Wanted: the threaded seat for a tilt pivot, 600 a year. It goes into the upright of a head frame, a steel tube 20 mm square with a 2 mm wall and 3 mm outer corner radii. There is one in each upright, and the two must share an axis across 470 mm.

An M10 screw enters from the outer face and reaches 15 to 18 mm into the upright. It carries half the head's weight, about 80 N, and clamps with up to 1,500 N. A shove of the head against its stop puts up to 2.1 kN across the screw. A flat plate is welded on the upright's outer face round the pivot, so nothing may stand proud there. The clamp is worked many times a day by careless hands, and the thread can't be replaced once it is in.

Tapped straight into the tube, the screw would hold in one 2 mm wall, little more than one pitch of M10, because it doesn't reach the thread of the other. A boss right through the upright gives it the full 15 to 18 mm that it reaches, on which 2.1 kN makes an average of 14 MPa, and ties both walls together so that clamping can't pull one of them out.

The boss is turned from S235 bar, which welds to the tube without trouble. It is 20 mm long, flush with both faces, so the plate lies flat. The diameter is 13.9 mm, for a 14 mm hole: that is just the flat width between the tube's corner radii, and it leaves almost 2 mm of wall outside the thread. Chamfers of 0.5 mm lead it into the hole.

It goes in with only a pilot bore. Both bosses are tapped in one line after welding, because welding would pull two finished threads out of line. The thread is masked during coating.

The model, in CadQuery:

```python
"""Pivot boss."""

import cadquery as cq

FRAME_TUBE = (20, 20, 2, 3)
LEAD_IN = 0.5
PIVOT_THREAD = 10
PIVOT_BOSS_D = 13.9
outside = PIVOT_BOSS_D
bore = PIVOT_THREAD
length = FRAME_TUBE[0]
edge = LEAD_IN

result = (
    cq.Workplane("XY")
    .circle(outside / 2)
    .extrude(length)
    .edges("%CIRCLE")
    .chamfer(edge)
    .faces(">Z")
    .workplane()
    .hole(bore)
)
```
